Each track roller hangs between the two walls of a side beam and is held by one M14 bolt at each end, in a 15 mm hole. Something on each wall has to carry the roller so that the bolts do not. The bolt's axis is the datum.

- The roller's end is a 34 mm round neck that stops 1.2 mm short of the wall, with a 0.5 mm chamfer at its end. A 61 mm flange on it begins 21.5 mm from the wall.
- The fitter lifts the roller from below and must find the bolt holes without searching.
- The wall's lower edge is 19 mm below the axis.
- Load: 8.8 kN upward at one end, when a roller on a kerb is also pushed sideways.
- Mud must be able to fall out.
- 3,000 a year.

The load only pushes up, so the seat can be a fork open at the bottom. It is laser cut from 5 mm S355 and welded to the wall.

Its round top has a 17.1 mm radius, 0.1 mm more than the neck. The bolt has 0.5 mm of play in its hole, so the neck meets the seat before the bolt can touch, and the holes line up as the roller goes home. Below the axis the mouth widens by 4 mm at each side to guide the neck in.

The neck overlaps the seat by 3.8 mm, of which 3.3 mm bears behind the chamfer. At 8.8 kN that is 8,800 / (34 × 3.3) = 78 MPa. The plate is 56 mm wide and leaves about 10 mm of steel over the neck. It ends flush with the wall's lower edge and stays well clear of the flange.

CAD program (CadQuery, mm):

```python
"""Roller seat. Leads the neck of a roller's collar up to the bolt hole, and takes its load off the bolt."""

import cadquery as cq

TREAD = 32
HORN_TOP = -41
ROLLER_D = 88
ROLLER_Z = TREAD - HORN_TOP + ROLLER_D / 2
BEAM_Z0 = 98
BEAM_T = 5
SADDLE_W = 56
SADDLE_TOP = 144
SADDLE_FLARE = 4
NECK_D = 34

r, bottom = NECK_D / 2 + 0.1, BEAM_Z0 - ROLLER_Z
top = SADDLE_TOP - ROLLER_Z

result = (
    cq.Workplane("XY")
    .workplane(offset=-BEAM_T / 2)
    .moveTo(-SADDLE_W / 2, bottom)
    .lineTo(-r - SADDLE_FLARE, bottom)
    .lineTo(-r, 0)
    .threePointArc((0, r), (r, 0))
    .lineTo(r + SADDLE_FLARE, bottom)
    .lineTo(SADDLE_W / 2, bottom)
    .lineTo(SADDLE_W / 2, top)
    .lineTo(-SADDLE_W / 2, top)
    .close()
    .extrude(BEAM_T)
)
```
